I need the tipping stop for the slew axis of a palletizing robot, 300 a year. It stands upright on a fixed horizontal pin of 24.95 mm, in a gap 52 mm wide. All heights are from the pin's axis. A lug 50 mm wide on the turning part comes round from either side, between 236 and 306 up, and tips the piece from 14° on one side to 14° on the other.

There it meets a crush buffer with a flat end 50 mm across. The buffer's axis is 200 along the piece, its end stands 34 from the piece's middle line, and it lies 10° off square. The lug then drives on for another 20° while the buffer pushes back with a steady 80 kN. The same happens the other way. It works outside the seals, in dust, and must survive every overrun.

The contact angle at the buffer runs from 10° one way to 10° the other during the crush, so the belly is a disc of 34 mm radius at 200 mm. The head is a disc of 36 mm radius at 292 mm: as the dog leans from 14° to 34° its centre drops from 283 to 242 mm, still on the lug.

The lug pushes across the dog with 80 x 200 / 292 = 55 kN. The neck below the head is 38 mm wide and sees about 230 MPa; the waist, 52 mm wide, sees about 170 MPa. S355 bears both. The plate is 50.8 mm thick, which leaves 0.6 mm on each side in the gap. Rolled plate of this thickness may come more than 1.2 mm over size and would then jam, so it is gauged before cutting, and any over 51.5 mm is milled down to 50.8 mm.

Both edges are alike, as overruns come from either side. The outline is flame-cut, since only round faces touch and they need no accuracy. Only the 25 mm eye is drilled and reamed, in a jig.

The part in build123d (millimetres):

```python
"""Stop dog. The lug pushes its round head, and its round belly bears on the buffer. It is drawn lying flat: the pin's axis is Z, and up is Y."""

import math
from types import SimpleNamespace as Sizes
from typing import NamedTuple
from build123d import *

def polar(radius, angle):
    return Vector(radius * math.cos(math.radians(angle)), radius * math.sin(math.radians(angle)))


def grid_of(xs, ys, z=0):
    return [Pos(x, y, z) for x in xs for y in ys]


class Holes(NamedTuple):
    """Like holes. Each place stands on the face, its z pointing out of the metal."""
    places: list
    d: float
    depth: float
    kind: str = "clear"  # clear, flat (a spot face or counterbore), sunk, point (of a drill), ream or tap (through), blind, blind ream or blind tap
    pitch: float = 0  # of a fine thread


PITCH = {3: 0.5, 4: 0.7, 5: 0.8, 6: 1, 8: 1.25, 10: 1.5, 12: 1.75, 16: 2, 20: 2.5}
TAP_DRILL = {3: 2.5, 4: 3.3, 5: 4.2, 6: 5, 8: 6.8, 10: 8.5, 12: 10.2, 16: 14, 20: 17.5}
DOG = Sizes(y=400, z=34, t=50.8, hub=30, waist=(150, 26, 60), belly=(200, 34), neck=(247, 19, 25), head=(292, 36))  # along it: place, half width, and the radius of a hollow
DOG_PIN = Sizes(d=25, seat=28, collar=(36, 3), play=0.6)  # borne at both ends, by the base and by a bridge
DOG_BRIDGE = Sizes(size=(408, 52), t=19.05, screws=grid_of((-176, -140, 140, 176), (0,)))


def belt(*discs, inset=0):
    """The outline of a belt laid anticlockwise round discs (x, y, radius); a negative radius makes a hollow corner."""
    discs = [(Vector(x, y), r - inset) for x, y, r in discs]
    runs = []
    for (a, ra), (b, rb) in zip(discs, discs[1:] + discs[:1]):
        normal = math.degrees(math.atan2((b - a).Y, (b - a).X) - math.acos((ra - rb) / (b - a).length))
        runs.append((a + polar(ra, normal), b + polar(rb, normal), normal))
    edges = []
    for (centre, r), before, after in zip(discs, runs[-1:] + runs, runs):
        sweep = (after[2] - before[2]) % 360 - (360 if r < 0 else 0)
        edges += [Edge.make_three_point_arc(before[1], centre + polar(r, before[2] + sweep / 2), after[0]), Edge.make_line(after[0], after[1])]
    return Face(Wire(edges))


def flat_face(*points):
    return Face(Wire.make_polygon(points))


def slab(face, z0, z1, mode=Mode.ADD, at=Location()):
    extrude(at * Pos(0, 0, z0) * face, z1 - z0, dir=Plane(at).z_dir, mode=mode)


def drill_size(holes):
    if "tap" in holes.kind:
        return holes.d - holes.pitch if holes.pitch else TAP_DRILL[holes.d]
    return holes.d - (0.3 if holes.d <= 13 else 0.5) * ("ream" in holes.kind)


def drilled_depth(holes):
    return holes.depth + (2 * (holes.pitch or PITCH[holes.d]) if "blind" in holes.kind else 0)


def drill(*sets):
    for holes in sets:
        d, depth, steps = holes.d, holes.depth, []
        if "blind" in holes.kind:
            core, deep = drill_size(holes), drilled_depth(holes)
            steps = [(core, -depth)] * (core < d) + [(core, -deep), (0, -deep - 0.3 * core)]
        cone = {"sunk": d / 2, "point": 0.3 * d}.get(holes.kind)
        profile = [(0, 0), (d, 0), (0, -cone)] if cone else [(0, 0), (d, 0), (d, -depth), *(steps or [(0, -depth)])]
        tool = Solid.revolve(flat_face(*[(a / 2, 0, z) for a, z in profile]), 360, Axis.Z)
        add([place * tool for place in holes.places], mode=Mode.SUBTRACT)


def plate(face, t, *holes, cuts=()):
    with BuildPart() as piece:
        slab(face, 0, t)
        for cut in cuts:
            slab(cut, 0, t, Mode.SUBTRACT)
        drill(*holes)
    return piece.part


DOG_EYE, BRIDGE_EYE = (Holes([Pos(0, 0, t)], DOG_PIN.d, t, "ream") for t in (DOG.t, DOG_BRIDGE.t))

waist, neck = ((half + r, y, -r) for y, half, r in (DOG.waist, DOG.neck))
side = [waist, (0, *DOG.belly), neck]

result = plate(belt((0, 0, DOG.hub), *side, (0, *DOG.head), *[(-x, y, r) for x, y, r in side[::-1]]), DOG.t, DOG_EYE)
```
